A pair of climbing flippers, one on each side of a robot that one person carries, has to turn as one, driven by a worm wheel inside the hull. Measured from the robot's middle, the shaft runs in 20 mm bushes at 147.5 to 162.5 and 165 to 170 on both sides, with an O-ring between them that is already in place when the shaft goes in, and in one more bush at 99 to 114 on the wheel's side. The wheel's hub sits at 62 to 91 with a 20 mm bore and a 6 mm key, beside an angle ring of 20 mm bore at 53 to 61; the flippers' hubs start at 172.2 and their end washers seat at 201. Rated torque is 58 N m and the peak 74, and one flipper may get all of it. Mud and water reach the ends; make 200 a year.

Weight counts on a robot that is carried, and this is a bar 401.6 mm long. In 7075-T6 it weighs about 0.33 kg, against 0.93 in steel. Hard anodising gives the aluminium a surface that can run in bushes. A coat 0.05 thick adds about 0.05 to the diameter, so bright 20 mm bar left as it comes could end at 20.05 and jam in the 20 mm bores. The start is therefore 22 mm bar, turned over its whole length: the middle to 19.91, which the coat brings to the 19.96 drawn.

Each end has a 14 mm square, 28.6 long, which passes torque without a loose key and lets the flipper come off. With the whole peak on one square, the shear stress is 74,000 / (0.208 × 13.96³) = 131 MPa, which 7075-T6 stands. The far flipper then lags by nearly 3°, which I accept.

The ends are turned to 18.96 first, and a short cone leads up to full size. The O-ring thus meets a slope and no sharp edge. A keyway for a 6 x 18 key lies under the wheel's hub, and an M5 thread in each end holds the flipper's washer.

The model, in FreeCAD:

```python
"""Flipper shaft."""

import math
import FreeCAD as App
import Part
from FreeCAD import Vector

HULL_SIDE = 110
SIDE_T = 8
HULL_IN = HULL_SIDE - SIDE_T
FLIPPER_BAR_T = 7
FLIPPER_BAR_Z = 196
FLIPPER_SHAFT_D, FLIPPER_SQUARE = 20, 14
AXLE_NOSE = 170
THRUST_T, FLIPPER_RECESS = 2, 2
FLIPPER_HUB_Z, FLIPPER_SEAT_Z = AXLE_NOSE + THRUST_T + 0.2, FLIPPER_BAR_Z + FLIPPER_BAR_T - FLIPPER_RECESS
BLOCK_FOOT = 23
FLIPPER_WHEEL_Z = HULL_IN - BLOCK_FOOT
PITCH = {2: 0.4, 2.5: 0.45, 3: 0.5, 4: 0.7, 5: 0.8, 6: 1, 8: 1.25}
BOTH = (-1, 1)


def key_slot(width, length, middle, x0, x1):
    """A round-ended keyway along Z, from x0 to x1."""
    r = width / 2
    a, b = [middle + s * (length - width) / 2 for s in BOTH]
    wire = Part.Wire([
        Part.LineSegment(Vector(x0, r, a), Vector(x0, r, b)).toShape(),
        Part.Arc(Vector(x0, r, b), Vector(x0, 0, b + r), Vector(x0, -r, b)).toShape(),
        Part.LineSegment(Vector(x0, -r, b), Vector(x0, -r, a)).toShape(),
        Part.Arc(Vector(x0, -r, a), Vector(x0, 0, a - r), Vector(x0, r, a)).toShape(),
    ])
    return Part.Face(wire).extrude(Vector(x1 - x0, 0, 0))


def bosses(d, z0, z1):
    return Part.makeCylinder(d / 2, abs(z1 - z0), Vector(0, 0, min(z0, z1)))


def tapped(shape, size, z0, z1):
    """Blind threads from the face z0 to z1; the tap drill goes two pitches deeper."""
    shape = shape.cut(bosses(size, z0, z1))
    return shape.cut(bosses(size - PITCH[size], z0, z1 + math.copysign(2 * PITCH[size], z1 - z0)))


def turned(profile):
    """Revolves (diameter, z) corners about Z; a third number chamfers that corner."""
    corners, points = [Vector(p[0] / 2, 0, p[1]) for p in profile], []
    for k, p in enumerate(profile):
        if len(p) > 2:
            for q in (corners[k - 1], corners[(k + 1) % len(profile)]):
                points.append(corners[k] + (q - corners[k]).normalize() * p[2])
        else:
            points.append(corners[k])
    face = Part.Face(Part.makePolygon(points + points[:1]))
    return face.revolve(Vector(0, 0, 0), Vector(0, 0, 1), 360)


def square_end(shape, side, z0, z1):
    """Four flats on a shaft's end, and the thread for its end screw."""
    outer, inner = [
        Part.makeBox(w, w, abs(z1 - z0), Vector(-w / 2, -w / 2, min(z0, z1)))
        for w in (3 * side, side - 0.04)
    ]
    waste = outer.cut(inner)
    return tapped(shape.cut(waste), 5, z1, z1 - math.copysign(11, z1))


end, d = FLIPPER_SEAT_Z - 0.2, FLIPPER_SHAFT_D - 0.04
half = [(d, FLIPPER_HUB_Z - 1.4), (d - 1, FLIPPER_HUB_Z - 0.1), (d - 1, end, 0.8), (0, end)]  # the cone leads into the O-ring
shaft = turned([(p[0], -p[1], *p[2:]) for p in half[::-1]] + half)
for s in BOTH:
    shaft = square_end(shaft, FLIPPER_SQUARE, s * FLIPPER_HUB_Z, s * end)
shaft = shaft.cut(key_slot(6, 18, FLIPPER_WHEEL_Z - 3, 6.5, 11))  # DIN 6885 key 6 x 6 x 18

result = shaft
Part.show(result)
```
